- Nine keys in one piece for a mower's console; it also keeps rain out of the key openings. 20,000 a year.
- Datum: centre of the key field on the circuit board's top face, z up.
- Console plate from z 8.5 to 11. Openings 11.5 mm in x, corner radius 2.7. At x 6.5: y ±29.5 (15.5 long), ±14 and 0 (11.5). At x -8: y 22.5 (29.5 long), 0, -14 and -28 (11.5).
- A switch 5 mm high stands under each opening's centre.
- Room: display from x 18.5, posts of 6.6 mm at x -19.5, y ±39, board edge at y ±44.
- Four corner screws hold board and console together; more than 40 N between them would bow both.
- Sun, rain, wet fingers.

One silicone mat, pressed in a shut mould, gives keys and seal together. It is 1.2 mm thick under the console, with a rim 31.4 x 82 mm that stands on the board.

A bead on the rim and the feet below it each stand 0.48 mm proud, so the free height of 9.46 mm is squeezed by a tenth into the 8.5 mm gap. A solid rim 2.2 mm wide would press with about 480 mm² and bow the board. Instead the rim stands on 22 feet, 1.8 mm thick at the root, 56 mm² in all. I estimate 24 N, to be tested.

The keys are 0.5 mm smaller than their openings, so they do not bind. Under each a 4 mm pip stands over its switch. The feet are far softer than the bead, which 24 N flattens by only some 0.02 mm, so the fitted mat lies about 0.46 mm lower than the free one. That would use up the whole gap under pips that end 0.45 mm above their switches when free: they would touch, small tolerances could hold one pressed, and keys 1.1 mm above the console would sink to only 0.64 mm. So the free pips end 0.9 mm above the switches and the free keys stand 1.55 mm above the console; fitted, that leaves about 0.44 and 1.09 mm.

CAD program (CadQuery, mm):

```python
"""Keypad. A mat whose beaded rim, drawn free, is squeezed by a tenth between the board and the console's top; each key's pip stands over its switch.

Drawn in the mower's coordinates: the brief's datum lies at (49.5, 0, 209), z up.
"""

import math
import cadquery as cq

BOARD_T = 1.6
CONSOLE_Z = 220
CONSOLE_WALL = 2.5
KEYS = [(56, 29.5, 15), (56, 14, 11), (56, 0, 11), (56, -14, 11), (56, -29.5, 15), (41.5, 22.5, 29), (41.5, 0, 11), (41.5, -14, 11), (41.5, -28, 11)]  # x, y, width
KEY_H = 11
SWITCH_H = 5
KEYPAD_RIM, KEYPAD_FEET, KEYPAD_FOOT_D, KEYPAD_FOOT_H, KEYPAD_PROUD = 2.2, 22, 1.8, 3, 0.48  # bead and feet each stand so far proud
DISPLAY_Z = 207.4


def tan(degrees):
    return math.tan(math.radians(degrees))


def oblong(length, width, r, grow=0):
    """A rounded rectangle, moved outward by grow."""
    return cq.Sketch().rect(length + 2 * grow, width + 2 * grow).vertices().fillet(max(r + grow, 0.3)).reset()


def outline(x, y, length, width, r):
    """A closed line round a rounded rectangle, from the lower end of its left side."""
    a, b, q = length / 2, width / 2, r * (1 - math.sqrt(0.5))
    return (
        cq.Workplane("XY", origin=(x, y, 0))
        .moveTo(-a, r - b)
        .threePointArc((q - a, q - b), (r - a, -b))
        .lineTo(a - r, -b)
        .threePointArc((a - q, q - b), (a, r - b))
        .lineTo(a, b - r)
        .threePointArc((a - q, b - q), (a - r, b))
        .lineTo(r - a, b)
        .threePointArc((q - a, b - q), (-a, b - r))
        .close()
        .val()
    )


def prism(x, y, length, width, r, z0, z1, draft=1, grow=0):
    """The oblong at z0, narrowing by its draft toward z1."""
    start = oblong(length, width, r, grow)
    end = oblong(length, width, r, grow - abs(z1 - z0) * tan(draft))
    return (
        cq.Workplane("XY")
        .placeSketch(start.moved(cq.Location((x, y, z0))), end.moved(cq.Location((x, y, z1))))
        .loft(ruled=True)
    )


def posts(points, d, z0, z1, draft=0.7):
    """Round posts of diameter d at z0, narrowing by their draft toward z1."""
    height = abs(z1 - z0)
    post = cq.Solid.makeCone(
        d / 2, d / 2 - height * tan(draft), height,
        cq.Vector(0, 0, z0), cq.Vector(0, 0, math.copysign(1, z1 - z0)),
    )
    return cq.Workplane("XY").pushPoints(points).eachpoint(lambda loc: post.moved(loc), True)


under, board, edge = CONSOLE_Z - CONSOLE_WALL, DISPLAY_Z + BOARD_T, (49.5, 0, 31.4, 82, 2)
sole = board - KEYPAD_PROUD
line = outline(49.5, 0, 31.4 - KEYPAD_RIM, 82 - KEYPAD_RIM, 2 - KEYPAD_RIM / 2)

bead = prism(*edge, under - 0.5, under + KEYPAD_PROUD, 1, -0.3).cut(prism(*edge, under - 1, under + 1, -1, -1.7))
keypad = (
    prism(*edge, under, sole + KEYPAD_FOOT_H)
    .union(bead)
    .cut(prism(*edge, under - 1.2, board - 2, -1, -KEYPAD_RIM))
)

# the rim stands on soft feet, which press the bead all round without bowing board and console apart
feet = [p.toTuple() for p in line.positions([k / KEYPAD_FEET for k in range(KEYPAD_FEET)])]
keypad = keypad.union(posts(feet, KEYPAD_FOOT_D, sole + KEYPAD_FOOT_H, sole, 3))

# the feet take the squeeze, so the fitted mat lies 0.46 lower: keys then stand 1.09 proud, and pips 0.44 over their switches
for x, y, w in KEYS:
    keypad = keypad.union(prism(x, y, KEY_H, w, 2.5, under - 0.5, CONSOLE_Z + 1.55, 3))
keypad = keypad.union(posts([(x, y) for x, y, w in KEYS], 4, under - 1, board + SWITCH_H + 0.9, 3))

result = keypad
```
